- Carries a 600 ml paint cup at the top of a robot's mast. Full, it weighs about 0.9 kg.
- Datum: the cup's axis, and the upper face of its outlet's hexagon as height 0.
- The mast's side face is 38 mm from the axis, with an upright 8 mm slot for M6 slot nuts. The mast ends at height 42, its cap at 48.
- The cup's neck is 22 across up to height 20, then widens in a cone to 84 at height 62, and goes on straight.
- The outlet's hexagon is 24 across flats and 5 thick, below height 0, with a hose under it. The cup is screwed on and off it by hand, so it must neither turn nor drop.
- An M12 × 1 level switch looks at the cup's straight wall at height 71, from the side nearest the painted wall, square to the mast's side.
- Paint, water, rough handling. 20 a year.

A cone, a hexagon pocket and a sideways boss in one piece would need a costly mould, so at twenty a year it is printed in nylon powder.

The cup rests on a matching cone, and a ring 3 mm thick with 0.5 mm of play steadies it up to height 82. The cup is wider than the 38 mm to the mast, so the outside tapers with the cone: it passes beside the mast's cap and spreads out above it.

Below, a pocket 24.4 across flats keeps the outlet from turning. Beside it a small boss takes a 2.9 mm tapping screw, whose washer keeps the outlet from dropping.

A leg 30 wide and 12 thick lies against the mast, joined to the cone by a 12 mm web. Two M6 screws hold it at heights −24 and −44, where a key reaches them below the outlet before its hose is fitted.

The switch's boss is 20 across and tapped after printing. At height 71 it warns with about 0.15 l left.

The part in CadQuery (millimetres):

```python
"""Cup holder."""

import cadquery as cq

CLEAR = {3: 3.4, 4: 4.5, 5: 5.5, 6: 6.6, 8: 9}  # clearance holes, ISO 273 medium
PILOT = 2.3  # hole for a 2.9 tapping screw
BASE_TOP = 130
MAST_W = 80
MAST_L = 1780
MAST_TOP = BASE_TOP + MAST_L
CUP_X = -78
CUP_Z = 1868
CUP_D = 84
CUP_NECK = 22
CUP_CONE = (20, 62)
CUP_RING_D, CUP_RING_H, CUP_NECK_D, CUP_SCREWS, LEVEL_Z, LEVEL_BOSS = 91, 82, 33, (-44, -24), 71, 54
CUP_LEG = 12
CUP_PLAY = 0.5
OUTLET_FLATS, OUTLET_PLAY, FITTING_HEX, OUTLET_KEEPER = 24, 0.4, 5, (0, 15.3)  # the outlet stays in the holder when the cup is unscrewed


def turned(outline):
    """A solid of revolution about z, from its (radius, z) outline."""
    return cq.Workplane("XZ").polyline(outline).close().revolve(360, (0, 0, 0), (0, 1, 0))


mast = -MAST_W / 2 - CUP_X
holder = (
    turned([(0, -FITTING_HEX), (CUP_NECK_D / 2, -FITTING_HEX), (CUP_NECK_D / 2, CUP_CONE[0] - 2), (CUP_RING_D / 2, CUP_CONE[1] - 2), (CUP_RING_D / 2, CUP_RING_H), (0, CUP_RING_H)])
    .edges("%CIRCLE")
    .filter(lambda e: 1 < e.Center().z < CUP_RING_H - 1)
    .fillet(6)
)

# leg on the mast's side
leg = (
    cq.Workplane("YZ", origin=(mast - CUP_LEG, 0, (MAST_TOP - CUP_Z + CUP_SCREWS[0] - 8) / 2))
    .rect(30, MAST_TOP - CUP_Z - CUP_SCREWS[0] + 8)
    .extrude(CUP_LEG)
    .edges("|X")
    .fillet(4)
)
web = cq.Workplane("XY", origin=(mast / 2, 0, 6)).box(
    mast - CUP_LEG, CUP_LEG, MAST_TOP - CUP_Z - 6, centered=(True, True, False)
)
# boss for the level switch
level_boss = cq.Workplane("XZ", origin=(0, CUP_D / 2 - 2, LEVEL_Z)).circle(20 / 2).extrude(-(LEVEL_BOSS - CUP_D / 2 + 2))
# boss for the outlet's keeper
keeper_boss = cq.Workplane("XY", origin=(*OUTLET_KEEPER, -FITTING_HEX)).circle(8 / 2).extrude(FITTING_HEX + CUP_CONE[0] + 2)
holder = holder.union(leg).union(web).union(level_boss).union(keeper_boss)

slope = (CUP_CONE[1] - CUP_CONE[0]) / (CUP_D - CUP_NECK) * 2
neck, ring = CUP_NECK / 2 + CUP_PLAY, CUP_D / 2 + CUP_PLAY
cup = turned([(0, 0), (neck, 0), (neck, CUP_CONE[0] + CUP_PLAY * slope), (ring, CUP_CONE[1] + CUP_PLAY * slope), (ring, CUP_RING_H), (0, CUP_RING_H)])
# core hole for M12 x 1
level_hole = cq.Workplane("XZ", origin=(0, LEVEL_BOSS, LEVEL_Z)).circle(11 / 2).extrude(16)
# pocket that keeps the outlet from turning
pocket = (
    cq.Workplane("XY", origin=(0, 0, -FITTING_HEX))
    .polygon(6, OUTLET_FLATS + OUTLET_PLAY, circumscribed=True)
    .extrude(FITTING_HEX)
    .rotate((0, 0, 0), (0, 0, 1), 30)
)
keeper_hole = cq.Workplane("XY", origin=(*OUTLET_KEEPER, -FITTING_HEX)).circle(PILOT / 2).extrude(10)
screw_holes = (
    cq.Workplane("YZ", origin=(mast - CUP_LEG, 0, 0))
    .pushPoints([(0, z) for z in CUP_SCREWS])
    .circle(CLEAR[6] / 2)
    .extrude(CUP_LEG)
)
holder = holder.cut(cup).cut(level_hole).cut(pocket).cut(keeper_hole).cut(screw_holes)

result = holder
```
